One of sixteen fingers that reach under a soft paper bag on a roller conveyor. It stands in a 14.1 mm upright hole through a bar 30 mm square, where an M6 screw enters from the bag's side at mid-height to keep it from turning or sliding. The bag must rest 112 mm below the bar's centre, on a part that reaches 200 mm in from the hole's axis. The finger passes between 40 mm rollers at 82.5 mm pitch. It carries 60 N at rest and up to 120 N at its tip when the load is uneven and the robot accelerates. It mustn't rust or tear paper. 1,600 a year.

A bent round rod has no edge to cut paper and needs no welding. I take 14 mm bright stainless 304, which fits the reamed hole as bought and leaves 14 mm to the roller on each side. It is solution-annealed, because the bend radius is only 14 mm to the centreline.

120 N at 200 mm is 24 N m, or 89 MPa in the straight rod and about 145 MPa on the inside of the tight bend. The weakest section is the M6 cross hole, halfway up the bar. A screw tightened from the bag's side pulls the finger against that side of its hole, so screw and upper edge hold the load between them, and the whole moment passes the cross hole: 24 N m on 100 mm³ is 240 MPa. Annealed 304 yields at about 200, so with the screw on that side the finger is overloaded by a fifth.

I therefore ask the bar's designer to move its 6.6 mm screw hole to the side away from the bag, at the same height. The finger then bears on the lower edge of that side, and the load's moment falls from 24 N m there to nothing at the screw, 15 mm higher. That leaves the bend as the most stressed place, with 145 MPa of the 200. The finger's own M6 goes right through, so it takes the screw from that side. Until the bar is changed, the finger can't bear its 120 N, and I don't release it for making.

The upright part is 204 mm long and ends 70 mm above the bar. Both ends have a 2 mm chamfer, so the tip slides under the bag and the top enters the hole. After bending, the M6 is tapped in a jig, 85 mm from the top, parallel to the carrying leg.

CAD program (build123d, mm):

```python
"""Tine. z = 0 is its top end, 85 mm above the bar's centre, and its leg points to -x, under the bag.

BAR_Z, TINE_TOP and TINE_LEVEL are heights from the pivot on which the bar swings, 206 mm above the bar's centre.
"""

from build123d import *

BAR_Z = -206
TINE_D = 14
TINE_TOP = -121
TINE_LEVEL = -325
TINE_LEG = 200
TINE_BEND = 14
TINE_CHAMFER = 2
X = Vector(1, 0, 0)
UP = (Align.CENTER, Align.CENTER, Align.MIN)


def facing(points, way):
    """Places at these points whose z runs along way."""
    return [Plane(p, z_dir=way).location for p in points]


def stud(points, way, d, length, mode=Mode.ADD):
    with Locations(*facing(points, way)):
        Cylinder(d / 2, length, align=UP, mode=mode)


def bore(points, way, d, depth, lead_in=0):
    stud(points, way, d, depth, Mode.SUBTRACT)
    if lead_in:
        with Locations(*facing(points, way)):
            Cone(d / 2 + lead_in, d / 2, lead_in, align=UP, mode=Mode.SUBTRACT)


TINE_SHANK, TINE_SCREW = TINE_TOP - TINE_LEVEL, TINE_TOP - BAR_Z

with BuildPart() as tine:
    with BuildLine():
        FilletPolyline((0, 0, 0), (0, 0, -TINE_SHANK), (-TINE_LEG, 0, -TINE_SHANK), radius=TINE_BEND)
    with BuildSketch():
        Circle(TINE_D / 2)
    sweep()
    chamfer([e for face in tine.faces().filter_by(GeomType.PLANE) for e in face.edges()], TINE_CHAMFER)
    bore([(-TINE_D / 2, 0, -TINE_SCREW)], X, 6, TINE_D)  # right through: its screw enters from +x, away from the bag, and keeps it from turning and sliding

result = tine.part
```
